A valve's gate must halt over its port while the carriage that brought it slides on 9.5 mm to lock it, and a small block on the gate's front stud makes that possible. Taking the stud's axis as datum, the block fits round the 9.9 mm stud, which has a weld at its foot, holds a hard 5 x 40 mm pin that runs through a 5.2 mm hole, 17.5 mm long, at the carriage's mid-height and whose tip meets a fixed stop 50 mm ahead, and slides in a window of the stainless carriage that is 18.2 mm wide and, when locked, reaches from 28.5 mm ahead to 10 mm behind, with corners of 3.5 mm radius. Gate and counter ring leave 8.8 mm of height, the gate moves 1.9 mm along the stud's axis, a 16 mm wide spring tongue on the stud lies 0.2 mm above the 8.6 mm thick carriage when locked and sinks up to 0.5 mm when pressure from behind presses the gate onto its seat, a jammed drive at 7 bar pushes with 3.4 kN (85 Nm over 25 mm), and everything works in vacuum and is baked at 150 °C; 600 a year.

The block slides on stainless steel, in vacuum, where stainless on stainless tends to seize. Tin bronze avoids that pairing, and unlike brass it has no zinc to evaporate during baking.

It is milled to 18 x 28 x 8.6 mm. The length leaves the carriage its 9.5 mm of locking travel and 1 mm of overrun. When the valve opens, the window's front edge meets the block and draws the gate along. The 4 mm corners clear those of the window.

The stud's hole is 10 mm, so the gate can rise and fall. A countersink 2 mm deep makes room for the weld, and a step in the top takes another 0.6 mm. The remaining 6 mm bear the jam load at 3,400/(9.9 × 6) = 57 MPa.

The step is there for the spring tongue, which sinks 0.5 mm but lies only 0.2 mm above the carriage, so it would push a flat-topped block down 0.3 mm. Such a block could give way only by tilting, as its pin has 0.2 mm of play in the carriage's hole, which ends at the window's front edge. Under the tongue's front edge, 8 mm ahead of the stud's axis and 20.5 mm from that hole, it could drop 0.1 + 20.5 × 0.2/17.5 = 0.33 mm. The 0.03 mm to spare is less than the parts' tolerances, so the top is milled 0.6 mm lower under the tongue. That makes 0.8 mm of room, of which 0.3 mm remains when the tongue has sunk. The step runs across the whole width, from 9 mm ahead of the stud's axis to the rear. The pin ends 10 mm ahead, so the wall over it keeps its full thickness.

The pin is pressed into a 4.98 mm hole, 9 mm deep. It then stands out 31 mm from a face 19 mm ahead of the stud, which gives the 50 mm. A 2 mm hole leads from the pin's seat to the stud's hole, so no air is trapped.

CAD program (CadQuery, mm):

```python
"""Stop block. Holds the gate over the port while the guide runs on and locks it."""

from math import radians, tan
import cadquery as cq

NOSE_Y = -145
RIM = 12
GUIDE_T = 8.6
STUD_R = 83
STUD_D = 10
BLOCK_W, BLOCK_FRONT, BLOCK_REAR, STOP_PIN_L = 18, 19, 9, 40
PIN_HOLE, PIN_DEPTH = 4.98, NOSE_Y + RIM + STOP_PIN_L + STUD_R + BLOCK_FRONT
PIN_SEAT = (0, -BLOCK_FRONT, 0)
TONGUE_ROOM_FRONT, TONGUE_ROOM_DEPTH = 9, 0.6  # from 1 ahead of the spring tongue to the rear


def drilled(d, depth, angle=140):
    """A hole from the pin seat along +y, with the drill's point."""
    return (
        cq.Workplane("XY", origin=PIN_SEAT)
        .polyline([(0, 0), (d / 2, 0), (d / 2, depth), (0, depth + d / 2 / tan(radians(angle / 2)))])
        .close()
        .revolve(360, (0, 0), (0, 1))
    )


block = (
    cq.Workplane("XY", origin=(0, -BLOCK_FRONT, 0))
    .box(BLOCK_W, BLOCK_FRONT + BLOCK_REAR, GUIDE_T, centered=(True, False, True))
    .edges("|Z")
    .fillet(4)
    .faces("<Z")
    .workplane(origin=(0, 0, 0))
    .cskHole(STUD_D, STUD_D + 4, 90)  # room for the stud's weld
    .cut(drilled(PIN_HOLE, PIN_DEPTH))
    .cut(drilled(2, BLOCK_FRONT))  # vent
    .cut(
        cq.Workplane("XY", origin=(0, -TONGUE_ROOM_FRONT, GUIDE_T / 2 - TONGUE_ROOM_DEPTH))
        .box(2 * BLOCK_W, 2 * BLOCK_W, GUIDE_T, centered=(True, False, False))
    )  # room for the spring tongue, which sinks with the gate
)

result = block
```
